A drone's right front rotor arm, a carbon tube of 12 × 10 mm, comes off for transport, and this end fitting joins it to a sleeve in the boom. With z forward from the sleeve's front face and x up, the sleeve's pocket is 9.86 mm across and 7.5 mm deep, with three flats 4.13 mm from the axis at 0, 160 and 280 degrees from x toward y and corners of about 2.5 mm radius; a screwed collar presses forward-facing surfaces home with a lip 2 mm thick and 11 mm in bore, which starts at z 3, inside a 13 mm thread. A round plug of 6.4 mm sits inside, a 2 mm pin from below stops the tube turning, and the rotor pulls up with 10 N at z 121; 3,000 a year.

The fitting is rigged again and again and must seat without play, so I turn it from aluminium 6061-T6 and mill the flats.

The pilot is 9.8 mm across and 7 mm long, 0.03 mm inside the pocket all round, with a 0.7 mm lead-in. Its uneven flats, 4.1 mm from the axis, let the arm in one way up and on the right side only.

A 12 mm flange, 3 mm thick, meets the sleeve's face and takes the collar's lip. Behind it a 10.8 mm neck passes through the lip and stops the tube at z 7, which leaves the lip 2 mm of slack and keeps the collar captive.

A 9.9 mm spigot, 16 mm long, is bonded into the tube, with a hole in its underside for the pin. At that hole the bending is 10 × 109 = 1,090 N mm, or about 18 MPa on what is left of the 9.9 × 6.5 mm ring. The 6.5 mm bore holds the plug.

The model, in FreeCAD:

```python
"""Boom ferrule right."""

import math

import FreeCAD as App
import Part
from FreeCAD import Vector

GLUE = 0.05  # bond line
BOOM_D = 12
SPIGOT = 16
SPIGOT_D = 9.9
WIRE_BORE = 6.5
FLANGE = 3
FERRULE_PILOT, PILOT_D, FERRULE_NECK, NECK_D, FERRULE_FLANGE_D = 7, 9.8, 7, 10.8, 12  # the arm stops on the neck
KEY_ANGLES = (0, 80, 200)
KEY_FLAT = 4.1
KEY_CORNER = 2.5
FERRULE_PIN = 12
PIN = (2, 4)
EDGE_BREAK = 0.5
LEAD_IN = 0.7


def polar(radius, angle):
    """A point in XY at a radius and an angle in degrees."""
    return Vector(radius * math.cos(math.radians(angle)), radius * math.sin(math.radians(angle)), 0)


def key_section():
    """The pilot's circle with its three flats; the corners are round enough to mill the pocket."""
    radius, flat = PILOT_D / 2 - KEY_CORNER, KEY_FLAT - KEY_CORNER  # where the corner arcs have their centres
    half = math.degrees(math.acos(flat / radius))
    arcs = []  # centre, radius, start angle, end angle
    for angle, following in zip(KEY_ANGLES, KEY_ANGLES[1:] + (KEY_ANGLES[0] + 360,)):
        start, end = angle + half, following - half
        if start < end:
            arcs.append((polar(radius, start), KEY_CORNER, angle, start))
            arcs.append((Vector(0, 0, 0), PILOT_D / 2, start, end))
            arcs.append((polar(radius, end), KEY_CORNER, end, following))
        else:
            # neighbouring flats share one corner
            middle = (angle + following) / 2
            centre = polar(flat / math.cos(math.radians(middle - angle)), middle)
            arcs.append((centre, KEY_CORNER, angle, following))

    points = [[c + polar(r, a) for a in (a0, (a0 + a1) / 2, a1)] for c, r, a0, a1 in arcs]
    edges = []
    for i, (first, middle, last) in enumerate(points):
        previous = points[i - 1][2]
        if previous.distanceToPoint(first) > 1e-6:
            edges.append(Part.LineSegment(previous, first).toShape())
        edges.append(Part.Arc(first, middle, last).toShape())
    return Part.Face(Part.Wire(edges))


def pin_hole(z):
    return Part.makeCylinder((PIN[0] + GLUE) / 2, BOOM_D, Vector(0, 0, z), Vector(-1, 0, 0))


def make_boom_ferrule():
    """Bonded and pinned into the left front arm. z = 0 is the face of its flange, x is up.."""
    end, pilot, bore = FERRULE_NECK + SPIGOT, PILOT_D / 2, WIRE_BORE / 2
    bottom = Vector(0, 0, -FERRULE_PILOT)

    section = key_section()
    section.translate(bottom)
    key = section.extrude(Vector(0, 0, FERRULE_PILOT))
    # the 45 degree lead-in cone runs on past the pilot's circle
    lead_in = Part.makeCone(pilot - LEAD_IN, pilot - LEAD_IN + FERRULE_PILOT, FERRULE_PILOT, bottom)
    key = key.common(lead_in)

    flange = Part.makeCylinder(FERRULE_FLANGE_D / 2, FLANGE)
    neck = Part.makeCylinder(NECK_D / 2, FERRULE_NECK - FLANGE, Vector(0, 0, FLANGE))
    spigot = Part.makeCylinder(SPIGOT_D / 2, SPIGOT - EDGE_BREAK, Vector(0, 0, FERRULE_NECK))
    tip = Part.makeCone(SPIGOT_D / 2, SPIGOT_D / 2 - EDGE_BREAK, EDGE_BREAK, Vector(0, 0, end - EDGE_BREAK))
    ferrule = key.multiFuse([flange, neck, spigot, tip]).removeSplitter()

    ferrule = ferrule.cut(Part.makeCylinder(bore, end + FERRULE_PILOT + 2, bottom - Vector(0, 0, 1)))
    return ferrule.cut(pin_hole(FERRULE_PIN)).removeSplitter()


part = make_boom_ferrule()

result = part.mirror(Vector(0, 0, 0), Vector(0, 1, 0))
Part.show(result)
```
